This part passes the thrust of a ball screw's nut to the plate that the screw moves. Two go into each machine, 400 a year.

Datum: the screw's axis and the middle of the part's length along it.

- Nut: 28 mm body, which passes through the part; flange 48 mm with flats 40 mm apart, seated 15 mm from the middle. Six M5 screws on a 38 mm circle, at 0, 45, 135, 180, 225 and 315° from the direction away from the plate, enter by 10 mm.
- The screw's axis may lie 0.2 mm off its nominal place.
- Plate: 34 mm from the axis. Four M5 screws at ±12 mm across and ±8 mm along enter by up to 11 mm. It has slip holes for 4 mm dowels on the centre line at ±8 mm.
- In one of its two places, a limit switch's face lies 25 mm from the axis, opposite the plate. It senses any metal surely at up to 2.4 mm.
- Thrust: 780 N at most.

A milled 6061 block suits 400 a year and needs no tool. The flange's seat and the bore are cut in one set-up, so they are square to each other.

The bore is 28.6 mm for a 28 mm body. That 0.3 mm all round, with the 0.25 mm of play in the flange's holes, lets the nut settle on the screw's true axis before its screws are tightened. A close bore would force the screw sideways.

The block is 40 mm wide, like the flange's flats, and 30 mm long. Its top is 23.5 mm from the axis, which leaves 1.5 mm to the switch, so the block is its own trip.

The thrust acts 34 mm above the plate: 780 N x 0.034 m = 26.5 N m. Tipping about the block's end, the far pair of screws, 23 mm away, takes less than 580 N each. Two 4 mm dowels, tight in the base, fix its place.

CAD program (build123d, mm):

```python
"""Nut housing. For Y and Z; its base faces -x."""

import math
from build123d import *

PX = (1, 0, 0)
DOWN = (0, 0, -1)
LOW = (Align.CENTER, Align.CENTER, Align.MIN)
SIDES = (-1, 1)
PITCH = {3: 0.5, 4: 0.7, 5: 0.8, 6: 1, 8: 1.25, 12: 1.75}
CORE = {3: 2.5, 4: 3.3, 5: 4.2, 6: 5, 8: 6.8, 12: 10.2}
DOWEL_D = 4
DOWEL_DEPTH = 5.5
DOWEL_DRILL = 3.8
DOWEL_MOUTH = 4.8
LEAD_IN = 0.5
NUT_D = 28
NUT_FLATS = 40
NUT_PCD = 38
NUT_HOLES = [(NUT_PCD / 2 * math.cos(math.radians(a)), NUT_PCD / 2 * math.sin(math.radians(a))) for a in (0, 45, 135, 180, 225, 315)]
NUT_BASE, NUT_TOP, NUT_HOUSING_L, NUT_FLOAT = 34, 23.5, 30, 0.3
BASE_HOLES = [(a * 12, b * 8) for a in SIDES for b in SIDES]  # across and along the screw
BASE_DOWELS = [(0, b * 8) for b in SIDES]
HOLE_TABLE = []


def bore_out(points, way, d, depth, top=None):
    """Takes a cylinder, or a cone that begins `top` across, out of the part being built."""
    with Locations(*[Plane(Vector(p), z_dir=way).location for p in points]):
        if top:
            Cone(top / 2, d / 2, depth, align=LOW, mode=Mode.SUBTRACT)
        else:
            Cylinder(d / 2, depth, align=LOW, mode=Mode.SUBTRACT)


def listed(kind, points, way, **sizes):
    HOLE_TABLE.extend(dict(kind=kind, at=tuple(p), way=way, **sizes) for p in points)


def tapped(points, way, m, reach, through=False):
    """A thread for a screw that enters by `reach`; blind, it runs two pitches on and is drilled two more."""
    thread, depth = (reach, reach) if through else (reach + 2 * PITCH[m], reach + 4 * PITCH[m])
    bore_out(points, way, m, thread)
    if not through:
        bore_out(points, way, CORE[m], depth)
    listed("tap", points, way, m=m, d=CORE[m], thread=thread, depth=depth, through=through)


def dowelled(points, way, in_edge=False, d=DOWEL_D):
    """In a face it is drilled 1 mm deeper than it is reamed; in an edge it is reamed to the bottom."""
    reamed, depth = DOWEL_DEPTH + in_edge, DOWEL_DEPTH + 1
    bore_out(points, way, d, reamed)
    bore_out(points, way, DOWEL_DRILL, depth)
    bore_out(points, way, d, (DOWEL_MOUTH - d) / 2, top=DOWEL_MOUTH)
    listed("ream", points, way, ream=d, d=DOWEL_DRILL, reamed=reamed, depth=depth, through=False, countersink=DOWEL_MOUTH)


def bored(point, way, d, depth, through=False, fit=True, lead_in=False):
    """A milled bore; a fit is bored to H7 and always has a lead-in."""
    bore_out([point], way, d, depth)
    if fit or lead_in:
        bore_out([point], way, d, LEAD_IN, top=d + 2 * LEAD_IN)
    listed("bore", [point], way, d=d, depth=depth, through=through, fit=fit, lead_in=fit or lead_in)


def slab(xs, ys, zs, mode=Mode.ADD):
    """A box between two values on each axis."""
    with Locations(tuple(sum(v) / 2 for v in (xs, ys, zs))):
        Box(*(abs(v[1] - v[0]) for v in (xs, ys, zs)), mode=mode)


def across(size, middle=0):
    return middle - size / 2, middle + size / 2


def nut_seat(base):
    """About the screw; the nut's flange seats on its upper end, and on Z its top trips the limit switches.
    The nut floats in the bore. Its screws are tightened last, with the carriage run up to the fixed bearings, so that it finds the screw's axis."""
    slab((-base, NUT_TOP), across(NUT_FLATS), across(NUT_HOUSING_L))
    chamfer(edges().filter_by(Axis.Z).group_by(Axis.X)[-1], 1)
    bored((0, 0, NUT_HOUSING_L / 2), DOWN, NUT_D + 2 * NUT_FLOAT, NUT_HOUSING_L, through=True, fit=False, lead_in=True)
    tapped([(x, y, NUT_HOUSING_L / 2) for x, y in NUT_HOLES], DOWN, 5, 10)


with BuildPart() as housing:
    nut_seat(NUT_BASE)
    tapped([(-NUT_BASE, y, z) for y, z in BASE_HOLES], PX, 5, 11.5)
    dowelled([(-NUT_BASE, y, z) for y, z in BASE_DOWELS], PX)

result = housing.part
```
